Between a track pod's steel frame and the steel plate that bolts it to the hull there is a gap of 65 mm. Two upright ribs cross it, with their inner faces 474 apart. Design the level piece that ties frame and plate together between the ribs, near the top of the frame's side, so the pod can't rack when its track pulls it fore and aft with up to 11.4 kN. That comes in reverse at full torque: the sprocket sits on the hull, not on the pod, so the upper run and the ground each drag the pod back with 5.7 kN.

The upper run of the track passes higher up, just outside this gap, and drops mud into it all day, and it must not build up. Ten carriers a year with four pods each makes 40.

The gap fixes the plan at 474 x 65. What is left to choose is the thickness, and how the mud gets out.

I take 10 mm S355 plate, welded to the frame and the mounting plate. Lying flat, it works in its own plane as a shear web between frame and mount, which is where a plate is stiffest.

Two slots of 200 x 45 let the mud fall through. Slots of 120 x 28 would open only a fifth of the plate: mud would lie on the 122 mm of level plate between them, and pack into the corners at the ribs, 56 mm from the nearest slot. The larger ones open over half of it, and leave 42 mm between them, 16 mm at each rib and 10 mm along each long edge for the welds. No point of the plate is more than 32 mm from a slot, so mud that stands at 45° can pile up no higher than that before it slides off.

Across the gap 74 mm of solid plate remains. The track's pull then gives 11,400 / (74 x 10) = 15 MPa in shear, so the slots cost little. Even if the 42 mm bridge took the whole pull, it would bend at 11,400 x 22.5 / (10 x 42² / 6) = 87 MPa, a quarter of the steel's yield. The blank needs no bending or drilling.

The model, in CadQuery:

```python
"""Mount shelf."""

import cadquery as cq

BOTH = (-1, 1)
TRACK_Y = 585
FRAME_HALF = 112
HULL_HALF = 400
MOUNT_T = 8
RIB_X = 242
RIB_T = 10
MOUNT_REACH = TRACK_Y - FRAME_HALF - HULL_HALF - MOUNT_T
MUD_SLOT = (200, 45)  # leaves no level plate wide enough for mud to build up


result = (
    cq.Workplane("XY")
    .center(0, MOUNT_REACH / 2)
    .rect(2 * RIB_X - RIB_T, MOUNT_REACH)
    .pushPoints([(s * RIB_X / 2, 0) for s in BOTH])
    .slot2D(*MUD_SLOT)  # mud drains
    .extrude(RIB_T)
)
```
